- A micro servo's output needs a downward extension that turns its angle sensor, guides its lower end and carries one free-running gear.
- Datum: top of the plastic deck, z=0, on the output axis.
- Deck bearing: 1.8 mm bore, z −2.8 to −0.2. A 30 N push from above must end on the deck, not on a gear.
- Sensor: sprung hub for a 1.2 mm square, gripping from z −3.8 to −5.2.
- Free gear: bore 1.24 mm, underside held at z 2.4, top z 5.7, about 1,230 rpm.
- Output shaft: 1.185 mm socket, z 5.9 to 8.4, then 1.1 mm to its floor at z 8.9, pressed on from above at any angle.
- Neighbouring wheel: comes within 1.1 mm of the axis from z 1.0 to 2.2.
- Side load: 19 N at the deck bearing, at stall. Greased, indoors.
- 200,000 a year.

Bending decides the material. The deck's 19 N acts 7.4 mm below the socket, and 141 N·mm on a 1.2 mm axle is about 830 MPa. Stainless 420 takes that once hardened, and the hard surface also suits the running gear. At this volume the steps and the square are cold headed from wire, then the journals are ground.

A 3.4 mm collar rests on the deck and takes the push. It is only 0.7 mm thick, to stay under the neighbouring wheel. Above it the shank returns to 1.75 mm, which passes that wheel by about 0.2 mm and ends in a step at z 2.4 that carries the free gear. The axle goes on at 1.2 mm into the socket, with a tapered tip that finds it. The taper is 0.9 mm long, which brings it down to 1.07 mm at z 8.4, where the socket narrows to 1.1 mm, so the tip reaches the floor. A 0.6 mm taper would still be 1.15 mm across there, and catch 0.1 mm short of the floor.

Below, the 1.75 mm shank has 0.05 mm of play in its bearing. The last 2.1 mm is a 1.2 mm square, 1.7 mm over its corners, so it fits inside the shank and passes through the same bore.

CAD program (CadQuery, mm):

```python
"""Sensor shaft."""

import cadquery as cq

BREAK = 0.1
PLAY = 0.2  # between the free gear and the output shaft above it
DECK_Z = 17.0
SECOND_PINION_LENGTH = 3.3
RUNNING = 0.05
SECOND_Z = 19.4
OUTPUT_Z = SECOND_Z + SECOND_PINION_LENGTH + PLAY
SENSOR_D, DECK_BORE, COLLAR_D, COLLAR_T = 1.2, 1.8, 3.4, 0.7
SHANK_D = DECK_BORE - RUNNING
SOCKET_L = 3.0
TIP_D = 0.9
TIP_L = 0.9  # long enough to pass the socket's narrowing to 1.1, 0.5 above which is its floor
SHANK_L, SQUARE, SQUARE_L, SQUARE_LEAD = 5.1, 1.2, 2.1, 0.3


def sensor_outside():
    """The sensor shaft's outline, as (radius, height): shank, collar, a step for the second gear, its axle and a tapered tip."""
    shank_r, axle_r, step_z, tip_z = SHANK_D / 2, SENSOR_D / 2, SECOND_Z - DECK_Z, OUTPUT_Z + SOCKET_L - DECK_Z
    return [(shank_r - SQUARE_LEAD, -SHANK_L), (shank_r, SQUARE_LEAD - SHANK_L), (shank_r, 0), (COLLAR_D / 2, 0), (COLLAR_D / 2, COLLAR_T),
            (shank_r, COLLAR_T), (shank_r, step_z), (axle_r, step_z), (axle_r, tip_z - TIP_L), (TIP_D / 2, tip_z)]


outside = sensor_outside()
shaft = (
    cq.Workplane("XZ")
    .polyline([(0, -SHANK_L), *outside, (0, outside[-1][1])])
    .close()
    .revolve(360, (0, 0, 0), (0, 1, 0))
    .edges("%CIRCLE")
    .edges(cq.selectors.RadiusNthSelector(-1))
    .fillet(BREAK)
)

# Square that turns the potentiometer's rotor
around_square = (
    cq.Workplane("XY", origin=(0, 0, -SHANK_L))
    .circle(SHANK_D)
    .rect(SQUARE, SQUARE)
    .extrude(SQUARE_L)
)
shaft = shaft.cut(around_square)

result = shaft
```
